The column of a medical X-ray stand turns 90° each way together with its round foot. This cover closes the space between the foot and the column's bottom pan, so that no finger or fluid gets in.

Heights are from the underside of the foot disc, radii from the pivot axis.

- Foot disc: 327.9 mm diameter, 25 mm thick, with M4 threads in its rim 15 mm up, at 0°, 90° and 150°.
- Above the disc, steel lugs reach out to 162.6 mm radius.
- The bottom pan is 2 mm steel with a 328 mm bore. Its underside lies 116 mm up, and this part carries it. In front, at 0°, it is cut off 160 mm from the axis, which leaves its bore open over 25°.
- Below stands a fixed sleeve of 160 mm outer radius, whose top edge is 10 mm under the datum. The two must not touch. The fixed sleeve spans 248° and is open toward the stand's base.
- Wiped daily with disinfectant; knocked by shoes and trolleys.
- 300 a year.

The pan is steel and has to be carried, so the sleeve is steel too and the two are welded into one cover. DC01 sheet of 2 mm is laser-cut, rolled to 333 mm outside diameter and seam-welded. The blank stops about 1 mm short of a full turn, which leaves a root gap for the weld. The seam lies at 60°, 30° from the nearest screw hole.

The 329 mm bore passes the lugs with 1.9 mm and the foot with 0.55 mm all round. A bore of 328 mm would have only 0.05 mm over the foot. That is 0.3 mm of girth, less than rolling and the shrinking seam vary by, so the sleeve might not go on. The seam's root is ground flush inside. The pan passes over the foot too, so its designer is asked to open its bore from 328 to 329 mm. The sleeve is 124 mm high. Its top edge meets the pan, except at the opening in front, where the column's cover ends 0.4 mm above it. That gap stops a finger but not disinfectant, so it is closed with a bead of silicone once the cover is on; sleeve and cover turn together, so the bead is not sheared. Its lower edge ends 2 mm above the fixed sleeve: free to turn, too narrow for a finger. Where the fixed sleeve is open, a finger under the edge meets the foot disc, which closes the bore. Three 4.5 mm holes take the M4 screws. Powder coat goes on after welding, so the seam is covered as well; the 329 mm bore has room for the coat and needs no masking.

CAD program (OpenSCAD, mm):

```openscad
// Upper sleeve. z = 0 lies 192 mm below the underside of the foot disc.

$fn = 96;

CLEARANCE = 4.5;  // M4
ARM_TOP = 120;
UPPER_SLEEVE_R = 166.5;  // the bore clears the foot by 0.55 all round
UPPER_SLEEVE_Z = [184, 308];
UPPER_SLEEVE_ARC = [120.2, 479.8];
SLEEVE_T = 2;
HUB_L = 42;
RING_W = 35;
JOINT_SEAT = HUB_L + RING_W;

UPPER_SLEEVE_SCREWS = [0, 90, 150];

// The arc's angles run from -x toward +y.
module sector(radii, arc, z) {
    rotate([0, 0, 180 - arc[1]])
        rotate_extrude(angle = arc[1] - arc[0], $fn = 360)
            translate([radii[0], z[0]])
                square([radii[1] - radii[0], z[1] - z[0]]);
}

module clearance_holes(radius, z, angles, grip) {
    for (a = angles)
        rotate([0, 0, a])
            translate([radius - grip - 0.5, 0, z])
                rotate([0, 90, 0])
                    cylinder(d = CLEARANCE, h = grip + 1.5);
}

difference() {
    sector([UPPER_SLEEVE_R - SLEEVE_T, UPPER_SLEEVE_R], UPPER_SLEEVE_ARC, UPPER_SLEEVE_Z);
    clearance_holes(UPPER_SLEEVE_R, ARM_TOP + JOINT_SEAT + 10, UPPER_SLEEVE_SCREWS, SLEEVE_T);
}
```
